Inside a compact hip drive, a stack of ring gear, spacer and bearing ring has to be held down in an aluminium drum with 1,000 N. Heights are from the ring gear's upper face.

- The drum offers an internal thread M46 x 0.5 from -1.1 to +3.0.
- The gear's face is solid between radius 21.5 and 22.2.
- A set of planet gears, 42.8 mm across, is lowered through afterwards.
- A spinning disc passes at +4.4.
- It is tightened from the open side, where only a tubular key can reach.
- The drive warms and cools with use, and the part is not to be disturbed in service.
- Two drives a product, 1,200 pieces a year.

The space is a thin ring: 46 mm thread outside, 42.8 mm of gears inside. I bore it to 43.2 mm, which leaves the planets 0.2 mm a side and the nut a wall of 1.4 mm. It still covers the gear's face from radius 21.6 to 22.2, about 83 mm², so 1,000 N presses with 12 MPa.

It is 3.8 mm high. That gives 2.5 mm of full thread, five turns, and stays 0.6 mm under the spinning disc. Four slots, 3 wide and 1 deep, take the key just at the drum's edge. At a friction of 0.17, the preload needs about 8 N m, or 90 N on each slot. On 1.4 mm² that is 64 MPa, easy for 7075-T6. Aluminium also expands with the drum's thread. Friction alone may not hold the nut through all that warming and cooling, and 0.6 mm higher it would rub on the disc. So its thread gets threadlocker, sparingly, to keep it off the gear's teeth.

The nut is turned, bored and threaded on the end of a tube, so its thread and face are square to each other. The slots are then milled.

The part in build123d (millimetres):

```python
"""Ring nut. Drawn to 8 N m, it presses ring gear, retainer and the bearing's outer ring on to the drum's lip with 1000 N."""

from build123d import *

CUT = Mode.SUBTRACT
NUT_THREAD = 46
NUT_BORE, NUT_H, NUT_SLOTS, NUT_SLOT = 43.2, 3.8, 4, (3, 1)  # the planets pass through it; the slots take its key


def turned(points):
    """A solid of revolution about z from (radius, z) corners."""
    with BuildPart() as part:
        with BuildSketch(Plane.XZ):
            with BuildLine():
                Polyline(*points, close=True)
            make_face()
        revolve(axis=Axis.Z)
    return part.part


def block(x0, x1, y0, y1, z0, z1):
    return Solid.make_box(x1 - x0, y1 - y0, z1 - z0, Plane((x0, y0, z0)))


def ring(bore_d, outside, width, edge=0.0):
    r, o = bore_d / 2, outside / 2
    return turned([(r, 0), (o - edge, 0), (o, edge), (o, width - edge), (o - edge, width), (r, width)] if edge else [(r, 0), (o, 0), (o, width), (r, width)])


with BuildPart() as part:
    add(ring(NUT_BORE, NUT_THREAD, NUT_H, 0.3))
    with PolarLocations(0, NUT_SLOTS):
        add(block(0, NUT_THREAD, -NUT_SLOT[0] / 2, NUT_SLOT[0] / 2, NUT_H - NUT_SLOT[1], NUT_H), mode=CUT)

result = part.part
```
